The trolley of a laboratory tester needs a horizontal member that joins two upright legs at the front or rear, and one design has to serve at floor, shelf and deck height. The legs' facing sides are 480 mm apart and 40 mm wide, each with an I8 slot (8.2 mm mouth) down its middle; the member lies centred on those slots, its outer side flush with the legs 20 mm from the slot's centre line, and a flat shelf or deck plate may rest on its top. It carries up to 250 N spread along its length, half the weight of the cabinet above, and stands at 10 to 35 °C in tobacco dust where its outer side is wiped; 100 are needed a year.

This is a short, lightly loaded beam that must meet slotted legs squarely, so I saw it from 40 × 40 mm slotted profile in 6063-T6 and anodise it. The length is 480 mm, the distance between the legs.

The 40 mm section matches the width of the legs, which brings the outer side flush. Strength does not decide it: 250 N × 480 mm / 8 = 15,000 N mm, and over a section modulus of about 5,500 mm³ that is only 2.7 N/mm².

Three sides have I8 slots. Those in the top and bottom take corner connectors that run on into the legs' slots, so a joint can be held from above, from below or from both, and the rail needs no drilling. The fourth side is closed and faces outward, where an open slot would collect dust. Both ends are plain square cuts, so the same piece fits at every height, front and rear.

The model, in OpenSCAD:

```openscad
// Cross rail.

$fn = 96;
eps = 0.01;

PROFILE = 40;
CORE = 6.8;
HALF = PROFILE / 2;
CORNER = 1.5;
SLOT_MOUTH = 8.2;
SLOT_LIP = 4.5;
SLOT_WIDE = 20;
SLOT_SIDE = 6.5;
SLOT_FLOOR = 12.25;
WIDTH = 560;
LEG_X = WIDTH / 2 - HALF;
INNER_X = LEG_X - HALF;

// Slot I8 in the face that looks along +y, turned about the core.
module t_slot(turn) {
    side = [
        [SLOT_MOUTH / 2, -eps],
        [SLOT_MOUTH / 2, SLOT_LIP],
        [SLOT_WIDE / 2, SLOT_LIP],
        [SLOT_WIDE / 2, SLOT_SIDE],
        [SLOT_WIDE / 2 + SLOT_SIDE - SLOT_FLOOR, SLOT_FLOOR]
    ];
    rotate(turn)
        polygon(concat(
            [for (p = side) [p[0], HALF - p[1]]],
            [for (i = [len(side) - 1 : -1 : 0]) [-side[i][0], HALF - side[i][1]]]
        ));
}

// Profile 40 x 40 with three slots; the face toward -y is closed.
module square_section() {
    difference() {
        offset(r = CORNER)
            square(PROFILE - 2 * CORNER, center = true);
        for (turn = [-90, 0, 90])
            t_slot(turn);
        polygon([[-10, -17.5], [10, -17.5], [10, -13.5], [4, -7.5], [-4, -7.5], [-10, -13.5]]);
        circle(d = CORE);
        for (x = [-15, 15], y = [-15, 15])
            translate([x, y])
                square(6, center = true);
    }
}

// The same profile lying down, with its closed face toward the outside.
module rail_profile() {
    rotate(-90)
        square_section();
}

rotate([90, 0, 90])
    linear_extrude(height = 2 * INNER_X, center = true)
        rail_profile();
```
